The last gear of our hobby servo also carries the horn. Measure z from its underside in mm, and angles from the driving pinion's direction.

That pinion (9 teeth, module 0.275, 25°, shift 0.35, tip radius 1.6) stands 4.22 away, spans z −0.2 to 3.0 and drives it at 21:9. A sensor's 1.2 shaft enters from below to z 3.7, with a flat 0.4 off the axis, at 0°, from z 2.0 up; it must follow without play and takes any push on the horn. Another gear turns on that shaft just below, up to z −0.1. The case guides the gear in a 4.25 bore from z 4.6 to 5.8. A fixed block covers ±60° outside radius 2.5, from z 3.1 to 4.6, within a wall of radius 3.05; stop after 100° each way.

Horns have a 20-tooth, 3.9 spline, seated from z 6.2 to 9.3, and a 1.7 thread-forming screw. Stall is 59 mN m. Make 500,000 a year.

One injection moulding in acetal does five jobs: wheel, stop, journal, spline and sensor coupling. Acetal slides well in the plain bore and keeps the part near 0.2 g.

The mesh carries 59 / 2.95 = 20 N at stall. A 3 mm face holds bending in the mesh to 20 / (3 x 0.275 x 0.4) = 60 MPa, near acetal's limit, so the teeth use the pinion's whole height above the underside.

A 40 degree tab sits at 180 degrees, so its edges meet the block after 100 degrees either way. The 4.8 mm shoulder that carries it ends 0.1 mm higher and stops under the case's bore, and a 4.2 mm journal runs in it with 0.05 mm of play.

The sensor bore is 0.02 mm under the shaft, round for the first 2.1 mm and keyed above, and its floor stands on the shaft's tip. The screw's pilot is 1.35 mm across and 4.5 mm deep, which leaves 1.1 mm of solid plastic between the two holes.

The model, in build123d:

```python
"""Output gear, standing on z = 0; the levels among the constants count from the case's base, 15.9 mm below its underside."""

import math
from build123d import *

LEAD_IN, SMALL_LEAD_IN = 0.15, 0.1
PLAY = 0.1
TOWER_TOP = 21.7
STAGES = [
    (0.2, 3.7, (8, 0.4, 1.06), (29, -0.4, 3.08)),
    (0.2, 3.9, (8, 0.4, 1.06), (31, -0.4, 3.28)),
    (0.25, 4.2, (8, 0.4, 1.33), (25, -0.09, 3.42)),
    (0.25, 4.2, (11, 0.35, 1.71), (22, -0.04, 3.03)),
    (0.275, 4.2, (9, 0.35, 1.6), (21, -0.07, 3.2)),
]
PRESSURE_ANGLE = 25
ROOT_CLEARANCE = 0.1  # modules
CENTRE_PLAY = 0.02  # teeth and bores need precision moulds, good to 0.01
CENTRES = [centres + CENTRE_PLAY for _, centres, _, _ in STAGES]
GEAR_LEVELS = [(11.3, 11.9, 13.8), (12.1, 12.9, 14.1), (13.1, 13.9, 15.8), (14.1, 15.7, 18.9)]
END_PLAY = 0.1
BORE_LEAD_IN = 0.2
GATE_R, GATE_WELL_D, GATE_WELL = 1.6, 0.8, 0.25  # three wells in each gear's underside sink its gates
GATE_ANGLES = (0, 120, 240)
OUTPUT_FOOT = GEAR_LEVELS[2][2] + END_PLAY
OUTPUT_FACE = GEAR_LEVELS[3][2] - OUTPUT_FOOT
BEARING_LENGTH = 1.2  # of the case's bore
TOWER_CEILING = TOWER_TOP - BEARING_LENGTH
SHOULDER_D, SHOULDER_TOP = 4.8, TOWER_CEILING - END_PLAY / 2
JOURNAL_D = 4.2
JOURNAL_TOP = 22.1
SPLINE_D, SHAFT_TOP, SHAFT_EDGE = 3.9, 25.2, 0.3
SPLINE_TEETH, SPLINE_ROOT = 20, 3.65  # 20-tooth micro horn spline
HORN_PILOT, HORN_PILOT_DEPTH = 1.35, 4.5  # for a 1.7 mm thread-forming horn screw
KEY_PRESS = 0.02  # on the potentiometer's shaft
STOP_TAB_R = 2.95
STOP_TAB_ANGLE = 40
POT_SHAFT_D, POT_TOP = 1.2, 19.6  # hardened stainless steel, round where it bends most: 215 MPa at stall, 275 with the pull of a 10 mm horn
POT_FLAT, POT_FLAT_FOOT = 0.4, 17.9
UP = (Align.CENTER, Align.CENTER, Align.MIN)


def level(z):
    return Plane.XY.offset(z)


def discs(z, d, places):
    with BuildSketch(level(z)) as circles:
        with Locations(*places):
            Circle(d / 2)
    return circles.sketch


def polar(r, degrees):
    return r * math.cos(math.radians(degrees)), r * math.sin(math.radians(degrees))


def sector(z, r0, r1, middle, angle):
    """A piece of a ring about the output axis."""
    turns = (middle - angle / 2, middle, middle + angle / 2)
    with BuildSketch(level(z)) as ring:
        with BuildLine():
            inner = ThreePointArc(*(polar(r0, a) for a in turns))
            outer = ThreePointArc(*(polar(r1, a) for a in turns))
            Line(inner @ 0, outer @ 0)
            Line(inner @ 1, outer @ 1)
        make_face()
    return ring.sketch


def spur(z, module, teeth, shift, tip, mate_reach, first_tooth):
    """An involute spur gear's outline, with the middle of a tooth at the angle first_tooth; its mate's tips reach in to mate_reach."""
    alpha = math.radians(PRESSURE_ANGLE)
    base = module * teeth / 2 * math.cos(alpha)
    root = mate_reach - ROOT_CLEARANCE * module
    hollow = root + 0.3 * module  # where the round root begins
    start = max(base, hollow)
    at_pitch = (math.pi / 2 + 2 * shift * math.tan(alpha)) / teeth

    def half(r):
        a = math.acos(base / r)
        return math.degrees(at_pitch + math.tan(alpha) - alpha - math.tan(a) + a)

    radii, step = [start + (tip - start) * (k / 5) ** 1.5 for k in range(6)], 360 / teeth
    with BuildSketch(level(z)) as outline:
        with BuildLine():
            for k in range(teeth):
                middle = first_tooth + k * step
                for side in (-1, 1):
                    Spline(*(polar(r, middle + side * half(r)) for r in radii))
                    if hollow < start:
                        Line(polar(hollow, middle + side * half(start)), polar(start, middle + side * half(start)))
                RadiusArc(polar(tip, middle + half(tip)), polar(tip, middle - half(tip)), tip)
                ThreePointArc(polar(hollow, middle + half(start)), polar(root, middle + step / 2), polar(hollow, middle + step - half(start)))
        make_face()
    return outline.sketch


def wheel_outline(z, stage, gap_at):
    module, _, pinion, wheel = STAGES[stage]
    return spur(z, module, *wheel, CENTRES[stage] - pinion[2], gap_at + 180 / wheel[0])


def keyed_outline(z, grow):
    """The potentiometer shaft's tip with its flat."""
    with BuildSketch(level(z)) as outline:
        Circle(POT_SHAFT_D / 2 + grow)
        with Locations((POT_FLAT + grow, 0)):
            Rectangle(POT_SHAFT_D, 2 * POT_SHAFT_D, align=(Align.MIN, Align.CENTER), mode=Mode.SUBTRACT)
    return outline.sketch


def rims(part, z, d):
    """The circular edges of diameter d at height z."""
    return [e for e in part.edges().filter_by(GeomType.CIRCLE) if abs(e.arc_center.Z - z) < 1e-3 and abs(2 * e.radius - d) < 0.02]


def gate_wells():
    return extrude(discs(0, GATE_WELL_D, [polar(GATE_R, a) for a in GATE_ANGLES]), amount=GATE_WELL, taper=10, mode=Mode.PRIVATE)


shoulder, journal, top = (z - OUTPUT_FOOT for z in (SHOULDER_TOP, JOURNAL_TOP, SHAFT_TOP))
step = 180 / SPLINE_TEETH
with BuildPart() as gear:
    extrude(wheel_outline(0, 4, 0), amount=OUTPUT_FACE, dir=(0, 0, 1))
    extrude(discs(OUTPUT_FACE, SHOULDER_D, [(0, 0)]), amount=shoulder - OUTPUT_FACE)
    extrude(sector(OUTPUT_FACE, JOURNAL_D / 2, STOP_TAB_R, 180, STOP_TAB_ANGLE), amount=shoulder - PLAY - OUTPUT_FACE, dir=(0, 0, 1))
    extrude(discs(shoulder, JOURNAL_D, [(0, 0)]), amount=journal - shoulder)
    chamfer(rims(gear, journal, JOURNAL_D), SMALL_LEAD_IN)
    # Horn spline with its lead-in
    with BuildPart() as spline:
        with BuildSketch(level(journal)):
            with BuildLine():
                flank = (SPLINE_D + SPLINE_ROOT) / 4
                for k in range(2 * SPLINE_TEETH):
                    crest = (SPLINE_D, SPLINE_ROOT)[k % 2] / 2
                    ThreePointArc(polar(flank, (k - 0.5) * step), polar(crest, k * step), polar(flank, (k + 0.5) * step))
            make_face()
        extrude(amount=top - journal, dir=(0, 0, 1))
        with Locations((0, 0, journal)):
            Cone(SPLINE_D / 2 - SHAFT_EDGE + top - journal, SPLINE_D / 2 - SHAFT_EDGE, top - journal, align=UP, mode=Mode.INTERSECT)
    extrude(discs(top, HORN_PILOT, [(0, 0)]), amount=-HORN_PILOT_DEPTH, mode=Mode.SUBTRACT)
    chamfer(rims(gear, top, HORN_PILOT), LEAD_IN)
    # Bore for the potentiometer's shaft: round for the first 2.1 mm and keyed above; its floor stands on the shaft's tip
    Cylinder((POT_SHAFT_D - KEY_PRESS) / 2, POT_FLAT_FOOT + PLAY - OUTPUT_FOOT, align=UP, mode=Mode.SUBTRACT)
    extrude(keyed_outline(0, -KEY_PRESS / 2), amount=POT_TOP - OUTPUT_FOOT, mode=Mode.SUBTRACT)
    chamfer(rims(gear, 0, POT_SHAFT_D - KEY_PRESS), BORE_LEAD_IN)
    add(gate_wells(), mode=Mode.SUBTRACT)

result = gear.part
```
